At the idle end of a robot's sweeping brush, a 608 bearing (22 mm outside, 7 wide) needs a stationary holder that comes out with the brush. From the bearing's inboard face, the head's end wall spans 17.5 to 20.5 mm outward at its lower edge, with a 12.1 mm slot open below; it leans 1° inward as it rises, so 15 mm above the axis its inner face is at 17.1 mm. A strap from 10.8 to 19.8 mm closes the slot 6 mm under the axis and must also keep the brush from sliding outward. With the strap off, the brush has to slide 6.5 mm toward the wall. The bearing may see 120 N when the brush hits a sill, hair and dust are everywhere, and 3,000 holders are needed a year.

A round cup with a stub does it, turned from 6061 bar. The cup is 30 mm across, which leaves 4 mm of wall round the bearing. The seat is bored 0.01 mm under 22 mm for a light press, 7 mm deep. Behind it a 16 mm relief, 1 mm deep, keeps the floor off the turning inner ring. The floor closes the bearing's outer side against dust.

The stub is 12 mm in diameter, so it fills the slot with 0.1 mm to spare and rests on the strap. Its length brings it flush with the wall's outer face. It bends most at the wall, 14 mm from the bearing's middle: 120 N × 14 mm gives 1680/170 = 10 MPa, which is little for 6061. But only friction would keep a plain round stub from turning, and hair packed between brush and cup could spin it and wear the slot. So a bought steel dowel pin, 3 mm by 8 long, is pressed into a hole 6 mm deep in the stub, 15.3 mm from the cup's open face. It stands 2 mm proud and points down through the middle of the strap, whose designer is asked for a 5 mm hole there. That gives the pin 1 mm of play each way, so the shoulder meets the strap before the pin does. The pin's hole lies 11.8 mm from the bearing's middle and leaves the stub a section modulus of about 117 mm³: 1416/117 = 12 MPa, and even three times that at the hole's edge is little for 6061.

The shoulder between cup and stub stands at 10.1 mm, 0.7 mm short of the strap's edge, so the strap holds the brush endways as well. From there to the leaning wall are 7 mm at the cup's top, which leaves 0.5 mm after the slide. A shoulder at 10.5 mm would have that much only at the wall's lower edge; at the cup's top it would leave 0.1 mm, too little beside a moulded wall. The floor is still 2.1 mm thick. The seat is bored first, then the neck is turned, and last the pin's hole is drilled and reamed.

The model, in FreeCAD, with the pin's hole but without the bought pin:

```python
"""Bearing cap."""

import FreeCAD as App
import Part
from FreeCAD import Vector

WALL = 3
BRUSH_BEARING = (8, 12.5, 22, 7)
BRUSH_SLIDE = 6.5
HEAD_Y = 199
CAP_Y, CAP_D, CAP_NECK = 178.5, 30, 12
STRAP_Y, PIN_HOLE = 193.8, 2.98  # middle of the strap; press fit for a 3 mm dowel pin


def revolved(points):
    """A body turned about Z from its half section, given as radius and height."""
    section = [Vector(x, 0, z) for x, z in points]
    face = Part.Face(Part.makePolygon(section + section[:1]))
    return face.revolve(Vector(0, 0, 0), Vector(0, 0, 1), 360)


CAP_SHOULDER, CAP_L, CAP_RELIEF, CAP_FLOOR, CAP_SEAT = HEAD_Y - WALL - 0.9 - BRUSH_SLIDE - CAP_Y, HEAD_Y - CAP_Y, 16, BRUSH_BEARING[3] + 1, BRUSH_BEARING[2] - 0.01  # 0.9: the wall leans in 0.4 by the cup's top, and 0.5 stays free
CAP_PROFILE = [(CAP_D / 2 - 0.5, 0), (CAP_D / 2, 0.5), (CAP_D / 2, CAP_SHOULDER), (CAP_NECK / 2, CAP_SHOULDER), (CAP_NECK / 2, CAP_L - 0.5), (CAP_NECK / 2 - 0.5, CAP_L)]

r, deep = CAP_SEAT / 2, BRUSH_BEARING[3]
cap = revolved([*CAP_PROFILE, (0, CAP_L), (0, CAP_FLOOR), (CAP_RELIEF / 2, CAP_FLOOR), (CAP_RELIEF / 2, deep), (r, deep), (r, 0.4), (r + 0.4, 0)])
cap = cap.cut(Part.makeCylinder(PIN_HOLE / 2, CAP_NECK / 2 + 1, Vector(0, 0, STRAP_Y - CAP_Y), Vector(0, 1, 0)))  # +Y points down in the robot; the pin here keeps the cap from turning

result = cap
Part.show(result)
```
